On the right flank of a toy rover's cabin, an amber 3 mm LED pokes 0.7 mm out of the skin and needs a cover that glows as an indicator, and that also dresses the flank above it as a side window. Taking the LED's axis as datum, the skin is nearly upright to 14 mm above it, leans in by about 8 degrees up to 27 mm, then turns over a shoulder at about 48 degrees to 33 mm; the next body shell starts 15 mm behind. The piece sees sun, damp and children's hands, but no working load.

A smoky polycarbonate hides the LED when it is off and lets it through when lit. One moulding serves as lamp and window, so only one joint has to be cemented.

The lamp is a block about 30 x 19 mm that stands 2.9 mm off the skin. Six shallow cells, 0.8 mm deep, break up its face, and a 3.6 mm blind hole at the back clears the LED. Above the rear part of the block, a narrower panel follows the flank up and over the shoulder, with a sunken window and two vent slots.

The back copies the cabin's skin with 0.03 mm left for cement. The rear edge stops 0.4 mm short of the next shell, so the two never fight at the seam. Sides taper 1.5 to 4 degrees outward for the mould; the panel's top edge has 1.7. The cells, window, vent slots and LED hole narrow by 1 degree a side toward their floors, since straight walls, up to 2.2 mm deep in the slots, would drag on the steel and scuff.

The model, in CadQuery:

```python
"""Side lens right, in the rover's coordinates: x runs aft, y to the right and z up. The LED's axis lies along y at x = -16, z = 90."""

import math
from itertools import combinations
import cadquery as cq

DRAFT = 1  # cells, window, vent slots and LED hole, all widest at the mouth
FILM = 0.03  # cement between a trim piece and its seat
NOSE_RIM = [(-160, 37.4, 68.5), (-118, 42.6, 76), (-88, 44.4, 76), (-1, 46.4, 76)]
CABIN_LOWER = [*NOSE_RIM, (-159.9, 37.6, 71.6), (-88, 44, 97), (-30, 45.4, 104), (-1, 45.9, 104), (-131.5, 33, 87.5), (-89, 41.6, 100), (-48, 41.6, 112), (-1, 41.6, 112)]
CABIN_SHOULDER = [(-50, 41.4, 111), (-36, 36.4, 118), (-29, 35.6, 122), (-1, 35.6, 124), (-18, 43, 116), (-1, 43.3, 117), (-50, 43.4, 100), (-1, 45.7, 100)]
SIDE_LAMP_X, SIDE_LAMP_Z, SIDE_LAMP_Y = (-31.6, -1.4), (81, 99.5), 48.8
SIDE_WINDOW = [(33, 122.5), (39.6, 122.3), (47, 118.2), (47.4, 106), (48.4, 101), (48.4, 98), (33, 98)]
SIDE_WINDOW_X = -20.6
LED_D = 3
SIDE_LED = (-16, 41.4, 90)


def facet_planes(corners):
    """Outward normal and distance of each facet of the convex block round these corners and their mirror images."""
    points = [*corners, *((x, -y, z) for x, y, z in corners)]
    planes = {}
    for a, b, c in combinations(points, 3):
        u, v = [q - p for p, q in zip(a, b)], [q - p for p, q in zip(a, c)]
        n = (u[1] * v[2] - u[2] * v[1], u[2] * v[0] - u[0] * v[2], u[0] * v[1] - u[1] * v[0])
        if (size := math.hypot(*n)) > 1e-6:
            heights = [sum(k * (q - p) for k, p, q in zip(n, a, point)) / size for point in points]
            for sign in (1, -1):
                if max(sign * h for h in heights) < 1e-6:
                    normal = [sign * k / size for k in n]
                    planes[tuple(round(k, 5) for k in normal)] = cq.Vector(*normal), sum(k * p for k, p in zip(normal, a))
    return list(planes.values())


def faceted(corners, grow=0):
    """The part of a cabin block that lies behind the lens, trimmed facet by facet."""
    solid = cq.Workplane("XY", origin=(-40, 30, 70)).box(40, 20, 60, centered=False)
    for normal, distance in facet_planes(corners):
        plane = cq.Plane(origin=normal * (distance + grow), normal=normal)
        solid = solid.cut(cq.Workplane(plane).rect(1000, 1000).extrude(1000))
    return solid


def pocket(x, y, z, width, height, depth):
    """A drafted pocket with rounded corners, centred on x and z, sunk from y toward the cabin."""
    outline = cq.Sketch().rect(width, height).vertices().fillet(0.8)
    return cq.Workplane("XZ", origin=(x, y, z)).placeSketch(outline).extrude(depth, taper=DRAFT)


(x0, x1), (z0, z1) = SIDE_LAMP_X, SIDE_LAMP_Z
lamp_x, lamp_z = (x0 + x1) / 2, (z0 + z1) / 2
window_x, window_width = (SIDE_WINDOW_X + x1) / 2, x1 - SIDE_WINDOW_X - 4

lamp = (
    cq.Workplane("ZX", origin=(lamp_x - 0.2, 44, lamp_z))
    .rect(z1 - z0 + 0.8, x1 - x0 + 0.4)
    .extrude(SIDE_LAMP_Y - 44, taper=4)
)
window_sides = (
    cq.Workplane("ZX", origin=((SIDE_WINDOW_X - 0.35 + x1 + 0.1) / 2, 33, 110))
    .rect(40, x1 - SIDE_WINDOW_X + 0.45)
    .extrude(17, taper=1.5)
)
window = (
    cq.Workplane("YZ", origin=(SIDE_WINDOW_X - 1, 0, 0))
    .polyline(SIDE_WINDOW)
    .close()
    .extrude(x1 - SIDE_WINDOW_X + 1)
    .intersect(window_sides)
)
lens = lamp.union(window)

cells = [(lamp_x + 9.4 * u, lamp_z + 8.4 * v) for u in (-1, 0, 1) for v in (-0.5, 0.5)]
for x, z in cells:
    lens = lens.cut(pocket(x, SIDE_LAMP_Y, z, 7.8, 6.8, 0.8))
lens = lens.cut(pocket(window_x, 48, 112, window_width, 9, 1.6))

for z, y in ((118.7, 43.9), (120.6, 40.6)):  # vent slots
    lens = lens.cut(
        cq.Workplane("XZ", origin=(window_x, y + 2.4, z + 0.45))
        .rect(window_width, 0.9)
        .extrude(2.4, taper=DRAFT)
    )

for corners in (CABIN_LOWER, CABIN_SHOULDER):
    lens = lens.cut(faceted(corners, FILM))

led_r, led_depth = (LED_D + 0.7) / 2, 2.8
led_hole = cq.Solid.makeCone(
    led_r,
    led_r - led_depth * math.tan(math.radians(DRAFT)),  # 3.6 at its floor
    led_depth,
    pnt=cq.Vector(SIDE_LED[0], 44, SIDE_LED[2]),
    dir=cq.Vector(0, 1, 0),
)
lens = lens.cut(cq.Workplane(obj=led_hole))

result = lens
```
